Inside a sub-micro servo the position sensor hangs over the control board, and bare parts on the board must never touch the sensor's underside. Design the barrier between them.

Datum: the sensor's axis, on its flat underside. The underside is 6 mm across, cut off by a flat at x 2.6. Three legs leave it downwards at y 2.2, x −1.1, 0 and 1.1, each 0.6 mm wide and 0.2 mm thick. The board's top face lies 3.9 mm below, with components on it. The barrier carries no load, but has to stay put through knocks and damp. It goes on by hand, from below, before the board. We use 50,000 a year.

Nothing loads this piece, so thin film is enough: self-adhesive PET, 0.2 mm thick, which insulates, ignores damp and sticks without a separate glue step. A steel-rule die cuts it.

It is a plain rectangle, 4.4 × 3.6 mm, centred on the sensor's axis. Its long edge ends at y 1.8, 0.3 mm short of the legs' inner faces, and its end stops 0.4 mm short of the flat. That is the margin for placing it by hand.

The film alone doesn't meet the brief: it covers little more than half of the underside, and leaves up to 1.2 mm bare at the legs' side and at the side across from them. A larger film can't close that by itself, as the outer legs' corners stand only 0.3 mm from the rim, too little for a strip of film round them. There only the 3.9 mm gap keeps the board's parts off, so the board's designer is asked to limit every part under the sensor to a height of 3 mm, solder included. That leaves 3.9 − 3 = 0.9 mm of air under the bare edges, and 0.7 mm under the film.

The corners are rounded to 0.8 mm. They stay inside the round underside and give no sharp point from which the film could lift. The shape is symmetrical, so it can go on either way round.

CAD program (CadQuery, mm):

```python
"""Insulating slip. z = 0 is its lower face, towards the board; the sticky face, at z = 0.2, goes on the sensor's underside."""

import cadquery as cq

SLIP_L, SLIP_W, SLIP_T, SLIP_R = 4.4, 3.6, 0.2, 0.8

slip = (
    cq.Workplane("XY")
    .rect(SLIP_L, SLIP_W)
    .extrude(SLIP_T)
    .edges("|Z")
    .fillet(SLIP_R)
)

result = slip
```
